Each of the four fingers of a prosthetic hand ends in a hard tip on a joint that bends 90°. This part covers both, gives grip, and keeps rain and grit out of the joint.

With the joint at x = 0 and the tip along +x:
- The hard tip starts at x = 8 and ends at x = 43.5; it narrows from about 16 mm to 11 mm.
- The link before the joint is about 16 by 17 mm. A ridge, 1.5 mm long and 0.7 mm proud on back and palm side, begins at x = -11.3.
- Fingers lie side by side at a pitch of 21 mm and must not rub.
- The finger drive has little torque to spare for stretching a cover.
- The tip presses with about 9 N.
- It wears, so the wearer's clinic should replace it without tools.

A year's hands need 160.

One closed sleeve can grip, seal and bend, provided it is soft. Silicone serves all three, and is pressed in a mould of two halves, then peeled off its core; 160 a year justify that simple mould.

The wall is 1.5 mm. At the joint the sleeve is then moulded 19.6 mm wide and 16.6 mm inside, about the link's own width there; near the sleeve's open end the link is up to 17 mm wide and spreads it to about 20 mm, which leaves 1 mm between fingers at their 21 mm pitch. A thicker wall would take that gap quickly and resist the drive more.

It is moulded with the joint bent by 16°, so it lies relaxed in a slightly curled finger instead of pulling it straight. The sleeve runs from x = -13 to the tip at 45. Near its open end a moulded groove sits on the link's ridge, 0.1 mm under size, and keeps the sleeve from creeping. On back and palm side it leaves only half the wall, about 0.75 mm. There is no glue or screw: it pulls off and on by hand.

The part in build123d (millimetres):

```python
"""Fingertip. A soft sleeve over the tip and the middle joint; its cuff is stretched over a ridge of the first phalanx."""

import functools
import math
from build123d import *

TIP_BEND = 16
COVER_WALL = 1.5
SWELL_ANGLE = 129
SWELL_SPREAD = (34, 27)
GLOVE_GRIP = 0.1
TIP_ROWS = ((-13, -9.4, 9.4, -9.7, 9.7, 3.2, 3.2), (0, -9.5, 9.5, -9.8, 9.8, 3.5, 3.5), (11, -9.3, 9.3, -9.4, 9.4, 2.8, 2.8), (26, -8, 8, -8.3, 8.3, 2.4, 2.4), (45, -7, 6, -7, 7, 2.2, 2.2))
TIP_DOME = 9
KNUCKLE_R = 7.5
RIDGE_SIZE = (17.4, 15.6, 1.5)
TIP_RIDGE_X = -11.3
CUT = Mode.SUBTRACT


def polar(radius, angle):
    return radius * math.cos(math.radians(angle)), radius * math.sin(math.radians(angle))


def section(x, y0, y1, z0, z1, above, below, swell):
    """The outline of one row: a full ellipse. It can swell to one side, but swell is 0 in this part."""
    points = []
    for k in range(32):
        angle = k * 360 / 32 - 90
        c, s = polar(1, angle)
        power = above if s > 0 else below
        r = (abs(c) ** power + abs(s) ** power) ** (-1 / power)
        dy, dz = polar(swell * math.exp(-((angle - SWELL_ANGLE) / SWELL_SPREAD[angle > SWELL_ANGLE]) ** 2), SWELL_ANGLE)
        points.append(Vector(x, (y0 + y1 + c * r * (y1 - y0)) / 2 + dy, (z0 + z1 + s * r * (z1 - z0)) / 2 + dz))
    return Wire([Edge.make_spline(points, periodic=True, parameters=list(range(33)))])


def closing(row, depth, flat):
    """Rows that close an end over depth, as a dome or flat with a round edge."""
    x, y0, y1, z0, z1, *rest = row
    rows = []
    for f in (0.12, 0.3, 0.5, 0.7, 0.87, 0.97, 1):
        dy, dz = ((1 - f) * (abs(depth) if flat else (b - a) / 2) for a, b in ((y0, y1), (z0, z1)))
        rows.append((x + depth * (1 - math.sqrt(1 - f * f)), y0 + dy, y1 - dy, z0 + dz, z1 - dz, *rest))
    return rows


def even(rows):
    """Rows at even steps, on curves that pass through the given ones without overshooting."""
    steps = [math.hypot(b[0] - a[0], max(abs(v - u) for u, v in zip(a[1:], b[1:]))) for a, b in zip(rows, rows[1:])]
    rates = [[(v - u) / h for u, v in zip(a, b)] for a, b, h in zip(rows, rows[1:], steps)]
    slopes = [rates[0], *([2 * p * q / (p + q) if p * q > 0 else 0 for p, q in zip(a, b)] for a, b in zip(rates, rates[1:])), rates[-1]]
    out, count = [], min(2 * len(rows), 28)
    for i in range(count):
        s, k = i * sum(steps) / (count - 1), 0
        while k < len(steps) - 1 and s > steps[k]:
            s, k = s - steps[k], k + 1
        t, h = s / steps[k], steps[k]
        out.append([(1 + 2 * t) * (1 - t) ** 2 * a + t * (1 - t) ** 2 * h * p + t * t * (3 - 2 * t) * b + t * t * (t - 1) * h * q
                    for a, b, p, q in zip(rows[k], rows[k + 1], slopes[k], slopes[k + 1])])
    return out


@functools.cache
def body(rows, wall=0, end=0, flat=False, heel=0, bend=0):
    """A smooth solid along x through rows, closed over the last `end` and the first `heel`; with wall, the room inside it. With bend, it turns round a knuckle at x = 0."""
    rows = [(*r, 0)[:8] for r in rows]

    def inset(k, i):
        a, b = rows[max(k - 1, 0)], rows[min(k + 1, len(rows) - 1)]
        return wall * math.hypot(1, (b[i] - a[i]) / (b[0] - a[0]))

    first, *middle, last = [(r[0], r[1] + inset(k, 1), r[2] - inset(k, 2), r[3] + inset(k, 3), r[4] - inset(k, 4), r[5], r[6], r[7] + wall - inset(k, 7)) for k, r in enumerate(rows)]
    tail = closing((last[0] - wall, *last[1:]), wall - end, flat)[::-1] if end else [(last[0] + wall / 10, *last[1:])]
    head = closing((first[0] + wall, *first[1:]), heel - wall, True) if heel else [(first[0] - wall / 10, *first[1:])]
    return Solid.make_loft([Rot(Z=bend * min(max(0.5 - r[0] / (2 * KNUCKLE_R), 0), 1)) * section(*r) for r in even([*head, *middle, *tail])])


def ridge(x, less=0):
    """Runs round a phalanx, and keeps a rubber cuff from creeping; the cuff's groove is moulded a little less."""
    width, height, length = RIDGE_SIZE
    with BuildPart() as part:
        with BuildSketch(Plane.YZ.offset(x)):
            RectangleRounded(width - less, height - less, 5.5 - less / 2)
        extrude(amount=length)
    return part.part


def tip_form(wall):
    return body(TIP_ROWS, wall, TIP_DOME, bend=TIP_BEND)


def fingertip_core():
    return tip_form(COVER_WALL).fuse(Rot(Z=TIP_BEND) * ridge(TIP_RIDGE_X, GLOVE_GRIP))


with BuildPart() as part:
    add(tip_form(0))
    add(fingertip_core(), mode=CUT)

result = part.part
```
